Between a servo and the hub that turns a robot's foot we need a part that passes torque and nothing else. The hub has its own bearing, and the servo's shaft may stand up to 0.6 mm off its axis.

Datum: the hub's axis, on the floor of its recess. The recess is 16.4 mm across and 4 mm deep. Its floor has a groove along y, 3 mm wide, 16 mm long and 1.8 mm deep. From above comes the servo's aluminium horn, with two arms along x. It is 4.8 mm wide, 14.8 mm long and 2 mm thick, and its lower face is at 3 mm. A 3.9 mm pilot under it reaches down to 2 mm, and its 7 mm round boss rises from the 3 mm level.

The servo stalls at 0.34 N m. It turns a quarter turn each way, ramped. No weight may reach the servo. The horn enters from above during assembly and must need no screws there. Ten a year, running dry.

Two sliding joints at right angles let the axes stand apart, so this is an Oldham disc. Acetal slides dry on aluminium. The disc is turned from bar, then its tongue and slot are milled.

It is 15 mm across, which leaves 0.7 mm all round in the recess, and 5 mm thick. The tongue below is 12 mm long and 2.95 mm wide, and slides along y in the hub's groove. The slot above is 4.85 mm wide and lets the horn slide along x. The 0.05 mm of play in each keeps backlash small.

The slot is 2.6 mm deep for a 2 mm horn, so 0.6 mm stays free under it and no weight passes to the servo. An 8.2 mm hole in the middle, 3.6 mm deep, clears the horn's boss and pilot.

At stall, the pressure on the tongue's flank peaks at 340 × 6 / (1.2 × 12²) = 12 MPa, well within acetal's strength. Chamfers at the slot's mouth guide the horn in, and the disc is held captive between hub and horn.

CAD program (build123d, mm):

```python
"""Turn coupling. An Oldham disc: its tongue slides along y in the hub, and the servo's horn along x and z in its slot."""

from collections import namedtuple
from build123d import *

STANDING = (Align.CENTER, Align.CENTER, Align.MIN)
HANGING = (Align.CENTER, Align.CENTER, Align.MAX)
LEAD_IN = 0.3
Servo = namedtuple("Servo", "length width nose below tab step dome horn holes span hole horn_holes hub")
MICRO = Servo(23, 12, 6, 17, 2.5, 6.5, 10, 14.5, 28, 32, 2.3, (-5, 5), 7)  # MG92B class
HORN_W = 4.8
HORN_T = 2
HORN_PILOT_H = 1
HUB_GROOVE = (16, 3, 1.8)
OLDHAM_D, OLDHAM_T, OLDHAM_TONGUE_L, OLDHAM_TONGUE_H, OLDHAM_PLAY, OLDHAM_FLOAT = 15, 5, 12, 1.5, 0.05, 0.6

with BuildPart() as disc:
    Cylinder(OLDHAM_D / 2, OLDHAM_T, align=STANDING)
    Box(HUB_GROOVE[1] - OLDHAM_PLAY, OLDHAM_TONGUE_L, OLDHAM_TONGUE_H, align=HANGING)
    chamfer(disc.faces().sort_by(Axis.Z)[0].edges(), LEAD_IN)
    with Locations((0, 0, OLDHAM_T)):
        Box(OLDHAM_D, HORN_W + OLDHAM_PLAY, HORN_T + OLDHAM_FLOAT, align=HANGING, mode=Mode.SUBTRACT)
        chamfer(disc.edges().filter_by(Axis.X).group_by(Axis.Z)[-1], LEAD_IN)
        Hole(MICRO.hub / 2 + OLDHAM_FLOAT, HORN_T + HORN_PILOT_H + OLDHAM_FLOAT)

result = disc.part
```
